- A bundle of robot leads twists along a vertical joint axis. Its lower end must be held still, well below the joint's cast-iron housing.
- Datum: z = 0 is the seat under the housing, counted downward; x = 0 is the upright plane on which the clips' feet lie, with the clips toward -x; y = 0 is mid-width.
- Seat: the floor of a recess 2 mm deep, 50.5 mm long, from x = -0.25 mm toward +x, and 45.5 mm wide, with 6 mm corners. It has two M6 threads at x = 38, y = ±10.5 mm.
- Two cable clips, each held by one M6 screw: at z = 182, y = 10.5 mm and at z = 301, y = -10.5 mm. The lower clip's loop hangs below its screw and holds the leads at z = 327 mm.
- A floor lies 352 mm below the seat.
- Pull on the lower clip: 50 N in any direction.
- Leads rub past it; the clip screws go in from the clips' side only.
- 60 a year.

The clips hang far below the seat, so this is a long cantilever with a small load. One strip of S235, laser-cut and folded once, does it; a casting or welded bracket would add work for nothing.

The strip is 45 x 6 mm. The leads pull at the lower clip's loop. At the bend, 50 N × 327 mm over a section modulus of 270 mm³ gives 61 MPa. The foot is 50 mm long and fills the recess, which keeps the strip from turning. If it pries about its tip, 12 mm from the screws, they share 16.4 N m / 0.012 m = 1.37 kN, little for two M6.

At 6 mm the leg takes M6 threads directly, so no nuts are needed behind it. It ends 12 mm below the lower clip's screw, 313 mm from the seat and 39 mm above the floor. Free corners have a 6 mm radius, and the leg's edges are broken before zinc plating, so that they don't cut the leads.

The model, in FreeCAD:

```python
"""Harness hanger."""

import math
import FreeCAD as App
import Part
from FreeCAD import Vector

BASE_H = 200
SEAT_SPIGOT = 5
BASE_CLIP = (-45, -68)
DROP_Z = -130
DROP_CLIP_Z = 15
HANGER_W, HANGER_T, HANGER_FOOT, HANGER_BOLT_X, HANGER_EDGE, HANGER_R = 45, 6, 50, 38, 12, 6  # the strip that carries both clips
HANGER_SUNK = 2
CLIP_TAB = 8
LARGE_CLIP = 36
CLEAR = {3: 3.4, 4: 4.5, 5: 5.5, 6: 6.6, 8: 9, 10: 11, 12: 13.5, 16: 17.5}


def pair(width, x=0, y=0):
    return [(x - width / 2, y), (x + width / 2, y)]


def folded(height, foot, width, thickness):
    """A folded sheet, upright along Z with its foot along X; inside radius of one thickness."""
    inner, outer = thickness, 2 * thickness
    y, diagonal = -width / 2, math.sqrt(0.5)

    def bend(radius):
        return outer - radius * diagonal

    a = Vector(0, y, height)
    b = Vector(0, y, outer)
    c = Vector(outer, y, 0)
    d = Vector(foot, y, 0)
    e = Vector(foot, y, thickness)
    f = Vector(outer, y, thickness)
    g = Vector(thickness, y, outer)
    h = Vector(thickness, y, height)
    section = Part.Wire([
        Part.LineSegment(a, b).toShape(),
        Part.Arc(b, Vector(bend(outer), y, bend(outer)), c).toShape(),
        Part.LineSegment(c, d).toShape(),
        Part.LineSegment(d, e).toShape(),
        Part.LineSegment(e, f).toShape(),
        Part.Arc(f, Vector(bend(inner), y, bend(inner)), g).toShape(),
        Part.LineSegment(g, h).toShape(),
        Part.LineSegment(h, a).toShape(),
    ])
    return Part.Face(section).extrude(Vector(0, width, 0))


CLIP_ASIDE = CLIP_TAB + LARGE_CLIP / 2  # the middle of a P-clip's loop, beside its screw
DROP_Y, HANGER_Z = BASE_CLIP[1] - CLIP_ASIDE, BASE_H - SEAT_SPIGOT + HANGER_SUNK
HANGER_Y = BASE_CLIP[1] - HANGER_EDGE + HANGER_W / 2
HANGER_CLIPS = [(HANGER_Z - DROP_CLIP_Z, HANGER_Y - BASE_CLIP[1]), (HANGER_Z - DROP_Z - CLIP_ASIDE, HANGER_Y - DROP_Y / 2)]
HANGER_BOLTS = [(HANGER_BOLT_X, y) for y, _ in pair(HANGER_W - 2 * HANGER_EDGE)]


def make_harness_hanger():
    """Hangs from the joint's housing, and holds the leads at the lower end of their run along the joint's axis. Its z points down from the seat."""
    length = HANGER_CLIPS[1][0] + HANGER_EDGE
    hanger = folded(length, HANGER_FOOT, HANGER_W, HANGER_T)

    def at_side(edge):
        return abs(abs(edge.CenterOfMass.y) - HANGER_W / 2) < 1e-4

    hanger = hanger.makeFillet(HANGER_R, [e for e in hanger.Edges if at_side(e) and abs(e.CenterOfMass.z - length) < 1e-4])
    hanger = hanger.makeFillet(HANGER_R, [e for e in hanger.Edges if at_side(e) and abs(e.CenterOfMass.x - HANGER_FOOT) < 1e-4])

    holes = [Part.makeCylinder(CLEAR[6] / 2, HANGER_T + 2, Vector(x, y, -1)) for x, y in HANGER_BOLTS]
    holes += [Part.makeCylinder(6 / 2, HANGER_T + 2, Vector(-1, y, z), Vector(1, 0, 0)) for z, y in HANGER_CLIPS]  # M6
    return hanger.cut(holes)


result = make_harness_hanger()
Part.show(result)
```
